A washing drone's lance tilts on a water-carrying pivot. This part joins the lance's holder to the servo that moves it and to the spring that balances it. One per aircraft, 100 a year.

Positions in mm from the tilt axis, forward along the lance and up:
- Holder: flat face 26 high and 68 long, from 13 behind the axis to 55 forward, four M3 threads at ±8.5, ±8.5.
- Pivot's end: carries a retaining clip 16 across, which must stay clear.
- Servo horn: turns about nearly the same axis, up to 1 mm out. Its pin is a round head of 5.5 diameter at 24 forward. Servo torque peaks at 3.5 N m.
- Horn's face: 4.5 from the holder's face.
- Spring: loop of 1.4 mm wire, hooked 50 forward and 26 up; pulls with up to 54 N.
- Wet, with constant small movements.

All the interfaces lie in one plane, so a flat plate does the job. It is laser-cut from 4 mm 6061-T6, which leaves 0.5 mm to the horn, and its screw holes are drilled. Hard anodising resists the pin's rubbing.

At peak the pin pushes with 3.5 N m / 24 mm = 146 N. A round hole would force the two axes to agree and load both bearings. Instead the pin runs in a slot 9 mm long and 5.7 wide. It has 1.75 mm of freedom each way along the lever, more than the 1 mm error, and only 0.2 mm across, about half a degree of lost motion. The spring's steady pull keeps that to one side over most of the swing.

A 17 mm hole clears the clip. The spring's eye is 4 mm, with at least 3 mm of metal round it: 54 N over 24 mm² is 2.3 MPa. The outer corners are rounded to 4 mm.

The model, in build123d:

```python
"""Tilt lever."""

from build123d import *

CLEAR = {2.5: 2.9, 3: 3.4, 4: 4.5}  # ISO 273 clearance holes
CRADLE = 26
LEVER_SCREW = 8.5
LEVER_HOLES = [(s * LEVER_SCREW, t * LEVER_SCREW) for s in (1, -1) for t in (1, -1)]
LEVER_T, LEVER_HOLE_D, LEVER_EYE, LEVER_EYE_D = 4, 17, (50, 26), 4  # tilt lever
HORN_R = 24
DRIVE_SLOT = (9, 5.7)
CUT = Mode.SUBTRACT

half, (eye_y, eye_z), arm = CRADLE / 2, LEVER_EYE, LEVER_EYE_D / 2 + 3
with BuildPart() as p:
    with BuildSketch() as flat:
        Polygon((-half, -half), (half, -half), (eye_y + arm, -3), (eye_y + arm, eye_z + arm), (eye_y - arm, eye_z + arm), (eye_y - arm, 8),
                (half, half), (-half, half), align=None)
        fillet(flat.vertices(), 4)
        Circle(LEVER_HOLE_D / 2, mode=CUT)
        with Locations(*LEVER_HOLES):
            Circle(CLEAR[3] / 2, mode=CUT)
        with Locations((HORN_R, 0)):
            RectangleRounded(*DRIVE_SLOT, 1.5, mode=CUT)
        with Locations(LEVER_EYE):
            Circle(LEVER_EYE_D / 2, mode=CUT)
    extrude(amount=LEVER_T)

result = p.part
```
